- Job: the cross plate in a model locomotive's headlamp. It carries the lamp's two side plates.
- Datum: top of the boiler, on the centre line. The boiler's outside radius is 18 mm.
- A 1.5 mm upright blade runs along the centre line. It has a notch 1.42 mm wide from its lower edge up to 2.0 mm, and solid wood above. The blade goes onto the boiler after this part is fitted.
- Side plates: inner faces 7.5 mm apart, 1.5 mm thick, reaching from 0 to 4.5 mm high. Each has a slot 1.42 mm high and 1.5 mm wide, centred at 2.25 mm.
- Load: fingers during assembly.
- No glue; dry rooms.
- One a model, 50,000 a year.

Blade and cross plate have to pass through each other, so they are halved together. This plate is 1.5 mm plywood, laser-cut, 7.5 mm wide and 4 mm high.

A 1.42 mm notch runs from its top edge down to 2.0 mm and grips the blade. The 2 mm of wood under it fills the blade's own notch. The plate goes in from below, and once the blade stands on the boiler, it can't drop out again.

At each end a 1.5 mm tab, centred at 2.25 mm, is pressed through a side plate and ends flush with its outer face. The top stays 0.5 mm below the side plates' upper edge. The lower edge is straight: it touches the boiler at the crown and stands about 0.4 mm clear at the ends. The side plates end at the same height, so this gap stays in sight, and it grows to about 0.8 mm under their outer faces.

The part in FreeCAD (millimetres):

```python
"""Lamp box. Y points up from the ground under the wheels; the datum, the top of the boiler, is at Y = BOILER_TOP = 60."""

import FreeCAD as App
import Part
from FreeCAD import Vector

T = 1.5  # set to each batch's measured thickness
H = T / 2
GRIP = 0.08  # a slot is this much shorter than its tab; a test cut in each batch sets the kerf for it
LEAD = 0.25  # chamfer on a tab's tip
PEG = 1.5
BOILER_Z, BOILER_R = 42, 16.5  # parallel
BOILER_TOP = BOILER_Z + BOILER_R + T
LAMP_LAP = 62
LAMP_SIDE_Y, LAMP_SIDE_Z = 4.5, 62.25

plate = Part.makeBox(
    2 * (LAMP_SIDE_Y - H), 64 - BOILER_TOP, T, Vector(-(LAMP_SIDE_Y - H), BOILER_TOP, 0)
)

# One bar across the plate forms the chamfered tabs on both sides.
tabs = Part.makeBox(
    2 * (LAMP_SIDE_Y + H), PEG, T, Vector(-(LAMP_SIDE_Y + H), LAMP_SIDE_Z - PEG / 2, 0)
)
upright = [e for e in tabs.Edges if abs(e.tangentAt(e.FirstParameter).z) > 0.9]
tabs = tabs.makeChamfer(LEAD, upright)

# One notch of a cross-halving joint.
lap = Part.makeBox(T - GRIP, 64 - LAMP_LAP, T, Vector(-(T - GRIP) / 2, LAMP_LAP, 0))

result = plate.fuse(tabs).cut(lap).removeSplitter()
Part.show(result)
```
